The back of our robot hand needs a cover over its finger motors and drive board. It carries no grip load, only knocks, indoors. Take the frame's front face as y 0, with y to the back, z up from the arm and x toward the thumb.

The two front shells end at y 6, and your cover meets them there. Their six M2 side screws run at y 2 into the frame's edges at these places (x, z): -46.3, 127; -46.1, 110; -37, 68; 43.5, 133.6; 44.7, 112; 38.3, 75. The same screws should hold the cover. The frame is 4 mm thick, and at each screw the shells leave a slot outside its edge for a tab: 1.2 mm wide, 7 mm high, and open to the back from y -1.2.

Inside, four 14 mm motors reach back to y 18.5 between z 87 and 141, and their mounts to y 19.1. Below stands the wrist bracket, 65 mm wide and centred on x 0, its back at y 16 with 10 mm corners, its top at z 58. Knuckle axes lie at z 148.5 to 160, and the fingers must swing freely. Stay within y 32 and 115 mm of width. We build 100 a year.

One thin shell closes the whole back. It is sintered PA12 with a 1.6 mm wall, printed with its outer face up; 100 a year would not pay for a mould of this size.

The skin swells to y 26.5 at z 120, which clears the motors and their mounts. There it has a crease, and falls toward the knuckles. The upper rim follows the knuckles: it rises to z 162 behind the index and middle fingers and drops to about z 134 at the little finger's side, so the top stays open for the joints.

No screw shows on the back. Six tabs reach forward past the joint line and lie on the frame's edges, 1.2 mm thick with 2.3 mm holes, where the front shells' screws clamp them. The edge stops 0.1 mm short of y 6, and the lower opening leaves 0.4 mm round the bracket. Behind the bracket the skin's back stands at y 18.5 at z 56, so that the cover's lower edge keeps 2.1 mm in the middle and about 1 mm at its thinnest, near x -25 and 25. At y 17 it would have 0.6 mm in the middle, and run out to nothing near x -24 and 24.

The part in build123d (millimetres):

```python
"""Back cover."""

import functools
import math
from bisect import bisect
from collections import namedtuple
from itertools import accumulate
from build123d import *

PALM_ROWS = [(56, -34, 34, -17, 18.5), (58, -36.7, 36.7, -20, 19), (64, -40, 39.5, -24.5, 21.5), (78, -45, 43.7, -28.5, 24.5), (90, -48, 46, -27.5, 25.5),
             (105, -50, 48.6, -24.5, 26), (120, -51, 50, -23, 26.5), (135, -50.4, 47.5, -21.5, 24.5), (148, -49.5, 44.9, -17, 22.3), (165, -48.5, 43.5, -13, 20)]
PALM_SEAM, PALM_FULLNESS, WALL, SHELL_GAP = 6, 3.5, 1.6, 0.4
BACK_CREASE = 120  # the back cover breaks here, and falls toward the knuckles
FRONT_RIM = [(-54, 134.6), (-48, 135), (-41.5, 135.7), (-33.5, 138.5), (-22, 142.3), (-10, 145), (5.5, 147.8), (21.5, 148.9), (33.5, 148.5), (43, 147.2), (52, 145)]
BACK_RIM = [(-54, 132), (-50, 134), (-46, 139.5), (-40, 148.5), (-25, 157), (-3, 160.5), (19, 162), (33, 160), (39.5, 154.5), (44.5, 147.5), (52, 142)]
DECK_EDGE = -9  # a ledge on top of the front shells reaches back to here; it leaves no mark on this cover
Side = namedtuple("Side", "way z edge")  # a shell screw: which side, its height, and the frame's edge there
KNUCKLE_SCREWS = [Side(-1, 127, 46.3), Side(1, 133.6, 43.5)]
PALM_SCREWS = [Side(-1, 110, 46.1), Side(-1, 68, 37), Side(1, 112, 44.7), Side(1, 75, 38.3)]
COVER_TAB = 1.2
FRAME = 4
BRACKET_TOP = 58
BRACKET_HALF = 32.5
BRACKET_FRONT = -15
BRACKET_BACK = 16
BRACKET_R = 10
X, Y, Z = Vector(1, 0, 0), Vector(0, 1, 0), Vector(0, 0, 1)
FAR = 200


def outline(points):
    """A closed sketch through (u, v) corners; a third number rounds that corner."""
    spots, ends = [Vector(p[0], p[1]) for p in points], []
    for k, p in enumerate(points):
        at, radius = spots[k], p[2] if len(p) > 2 else 0
        a, b = (spots[k - 1] - at).normalized(), (spots[(k + 1) % len(spots)] - at).normalized()
        half = math.radians(a.get_angle(b)) / 2
        back, middle = radius / math.tan(half), radius / math.sin(half) - radius
        ends.append((at + a * back, at + (a + b).normalized() * middle, at + b * back) if radius else (at, None, at))
    edges = []
    for (start, middle, end), following in zip(ends, ends[1:] + ends[:1]):
        if middle is not None:
            edges.append(Edge.make_three_point_arc(start, middle, end))
        if (following[0] - end).length > 1e-6:
            edges.append(Edge.make_line(end, following[0]))
    return Face(Wire(edges))


def panel(u0, u1, v0, v1, radius=0):
    return outline([(u0, v0, radius), (u1, v0, radius), (u1, v1, radius), (u0, v1, radius)])


def disc(u, v, radius):
    return Face(Wire.make_circle(radius, Plane((u, v, 0))))


def above(points, lift=0.0):
    """All that lies above a smooth line."""
    line = [Vector(u, v + lift) for u, v in points]
    corners = [line[-1], Vector(line[-1].X, FAR), Vector(line[0].X, FAR), line[0]]
    return Face(Wire([Edge.make_spline(line), *(Edge.make_line(a, b) for a, b in zip(corners, corners[1:]))]))


def placed(axis, sketch, at):
    """The sketch square to an axis. Its (u, v) are (y, z) for X, (x, z) for Y and (x, y) for Z."""
    return Plane(axis * at, x_dir=Y if axis == X else X, z_dir=-Y if axis == Y else axis) * sketch


def pad(axis, sketch, start, end, mode=Mode.ADD):
    extrude(placed(axis, sketch, start), amount=abs(end - start), dir=axis * math.copysign(1, end - start), mode=mode)


def cut(axis, sketch, start=-FAR, end=FAR):
    pad(axis, sketch, start, end, Mode.SUBTRACT)


def keep(axis, sketch, start=-FAR, end=FAR):
    pad(axis, sketch, start, end, Mode.INTERSECT)


def prism(axis, sketch, start=-FAR, end=FAR):
    return Solid.extrude(placed(axis, sketch, start), axis * (end - start))


def section(z, x0, x1, y0, y1, mid, fullness):
    """A full oval, widest at y = mid."""
    x, half, edges = (x0 + x1) / 2, (x1 - x0) / 2, []
    for deep in (y1 - mid, y0 - mid):
        turns = [k * math.pi / 400 for k in range(401)]
        fine = [Vector(x + half * math.copysign(abs(math.cos(t)) ** (2 / fullness), math.cos(t)), mid + deep * (abs(math.sin(t)) ** (2 / fullness) if 0 < k < 400 else 0), z) for k,
                t in enumerate(turns)]
        run = [0, *accumulate((b - a).length for a, b in zip(fine, fine[1:]))]
        spots = [(bisect(run, s := run[-1] * k / 12) - 1, s) for k in range(1, 12)]
        points = [fine[0], *(fine[i] + (fine[i + 1] - fine[i]) * ((s - run[i]) / (run[i + 1] - run[i])) for i, s in spots), fine[-1]]
        ways = [Y * math.copysign(run[-1] / 12, way * deep) for way in (1, -1)]
        edges.append(Edge.make_spline(points, ways, parameters=list(range(13)), scale=False))
    return Wire(edges)


def even(rows, count):
    """Rows at even steps, on curves that pass through the given ones and never overshoot them."""
    steps = [math.hypot(b[0] - a[0], max(abs(v - u) for u, v in zip(a[1:], b[1:]))) for a, b in zip(rows, rows[1:])]
    rates = [[(v - u) / h for u, v in zip(a, b)] for a, b, h in zip(rows, rows[1:], steps)]
    slopes = [rates[0], *([2 * p * q / (p + q) if p * q > 0 else 0 for p, q in zip(a, b)] for a, b in zip(rates, rates[1:])), rates[-1]]
    out = []
    for i in range(count):
        s, k = i * sum(steps) / (count - 1), 0
        while k < len(steps) - 1 and s > steps[k]:
            s, k = s - steps[k], k + 1
        t, h = s / steps[k], steps[k]
        out.append([(1 + 2 * t) * (1 - t) ** 2 * a + t * (1 - t) ** 2 * h * p + t * t * (3 - 2 * t) * b + t * t * (t - 1) * h * q for a,
                    b, p, q in zip(rows[k], rows[k + 1], slopes[k], slopes[k + 1])])
    return out


def skin(rows, mid, fullness, count):
    return Solid.make_loft([section(*row, mid, fullness) for row in even(rows, count)])


@functools.cache
def palm_skin(depth=0.0, creased=False):
    """The palm's outer body, or the body that lies this deep under it; creased, it is two bodies that meet at an angle."""
    rows = []
    for k, row in enumerate(PALM_ROWS):
        a, b = PALM_ROWS[max(k - 1, 0)], PALM_ROWS[min(k + 1, len(PALM_ROWS) - 1)]
        lean = [min(math.hypot(1, (b[i] - a[i]) / (b[0] - a[0])), 1.25) for i in range(5)]
        rows.append((row[0] - abs(depth) / 4 * (k == 0) + abs(depth) / 4 * (row is PALM_ROWS[-1]), *(row[i] + depth * lean[i] * (1 if i % 2 else -1) for i in range(1, 5))))
    if creased:
        k = [row[0] for row in PALM_ROWS].index(BACK_CREASE)
        return skin(rows[:k + 1], PALM_SEAM, PALM_FULLNESS, 14).fuse(skin(rows[k:], PALM_SEAM, PALM_FULLNESS, 8))
    return skin(rows, PALM_SEAM, PALM_FULLNESS, 22)


BRACKET_PLAN = (-BRACKET_HALF, BRACKET_HALF, BRACKET_FRONT, BRACKET_BACK)


@functools.cache
def palm_hollow(creased=False):
    """The whole shell, before it is parted."""
    with BuildPart() as room:
        add(palm_skin(WALL, creased))
        keep(Z, panel(-FAR, FAR, -FAR, FAR), PALM_ROWS[0][0] + 1.5, FAR)
        cut(Y, above(FRONT_RIM, -1.4), -FAR, DECK_EDGE)
    with BuildPart() as shell:
        add(palm_skin(0, creased))
        add(room.part, mode=Mode.SUBTRACT)
        cut(Z, panel(*(v + math.copysign(SHELL_GAP, v) for v in BRACKET_PLAN), BRACKET_R + SHELL_GAP), 0, BRACKET_TOP + 1)
    return shell.part


@functools.cache
def make_back_cover():
    with BuildPart() as cover:
        add(palm_hollow(creased=True))
        keep(Z, panel(-FAR, FAR, PALM_SEAM + 0.1, FAR))
        cut(Y, above(BACK_RIM))
        for s in KNUCKLE_SCREWS + PALM_SCREWS:  # tabs, which the shells' screws clamp to the frame
            add(prism(X, panel(PALM_SEAM + 0.1, PALM_SEAM + 2.5, s.z - 3, s.z + 3), s.way * s.edge, s.way * FAR) & palm_skin(WALL / 2))
            pad(X, outline([(-1, s.z - 3, 2.9), (PALM_SEAM + 1, s.z - 3), (PALM_SEAM + 1, s.z + 3), (-1, s.z + 3, 2.9)]), s.way * s.edge, s.way * (s.edge + COVER_TAB))
            cut(X, disc(FRAME / 2, s.z, 1.15), s.way * (s.edge - 1), s.way * (s.edge + 2))
    return cover.part


result = make_back_cover()
```
